Thirteen cables and an air hose, in a bundle 41 mm across, rise through the middle of a robot's turning joint, and this part keeps them apart from the gears and grease around them. Take the underside of the joint's turning flange as zero. The flange has a 58.1 mm bore up to 51 mm; a gear with a 60 mm bore spins at 810 rpm from 52 to 158 mm; the casting above has a 56 mm bore from 160 to 173 mm. Flange and casting turn together, so the part stands still against both. Grease must not pass at either end. 1,500 are needed each year.

The room lies between a 41 mm bundle and a 60 mm gear bore. A C45 pipe, 58 mm outside and 52 mm inside, leaves 1 mm all round to the gear and a 3 mm wall. In the flange it has only 0.05 mm all round, and a tube drawn to 58 mm can be 0.25 mm over and not go in. So the pipe is turned over its whole length from a drawn tube of 60 by 4 mm, to 58 mm or up to 0.05 mm less.

The top 13 mm is turned and ground to 56.06 mm. Pressed into the 56 mm bore, it holds the pipe and closes that end. The step below it ends level with the casting's face, at 160 mm, so the pipe is 173 mm long.

The lower end only has to seal, since a second tight fit would fight the first. It has a groove 2.6 mm wide, 14 mm from the end, with a 54.9 mm floor. In the 58.1 mm bore an O-ring of 2 mm cord has 1.6 mm of height, a squeeze of one fifth. The wall under the groove is still 1.45 mm.

The model, in CadQuery:

```python
"""Cable pipe."""

import cadquery as cq

TIGHT = 0.02
LEAD_IN = 0.5
CARRIER_BOTTOM = 112
DECK = 286
PIPE = 58
PIPE_BORE = 52
PIPE_TOP = DECK - 1
CABLE_PIPE = [(PIPE, 160), (PIPE - 2 + 3 * TIGHT, PIPE_TOP - CARRIER_BOTTOM - 160)]  # steps of (diameter, length) from z = 0
PIPE_GROOVE = (PIPE, PIPE - 3.1, 14, 2.6)  # seat and floor diameters, and where it lies along z: start, width


def cut_groove(body, groove):
    seat, floor, start, width = groove
    ring = (
        cq.Workplane("XY", origin=(0, 0, start))
        .circle((seat + 1) / 2)
        .circle(floor / 2)
        .extrude(width)
    )
    return body.cut(ring)


(body_diameter, body_length), (neck_diameter, neck_length) = CABLE_PIPE

pipe = (
    cq.Workplane("XY")
    .circle(body_diameter / 2)
    .extrude(body_length)
    .faces(">Z")
    .edges()
    .chamfer(LEAD_IN)
    .faces(">Z")
    .workplane()
    .circle(neck_diameter / 2)
    .extrude(neck_length)
    .faces(">Z")
    .workplane()
    .hole(PIPE_BORE)
    .faces("<Z or >Z")
    .edges()
    .chamfer(LEAD_IN)
)
pipe = cut_groove(pipe, PIPE_GROOVE)

result = pipe
```
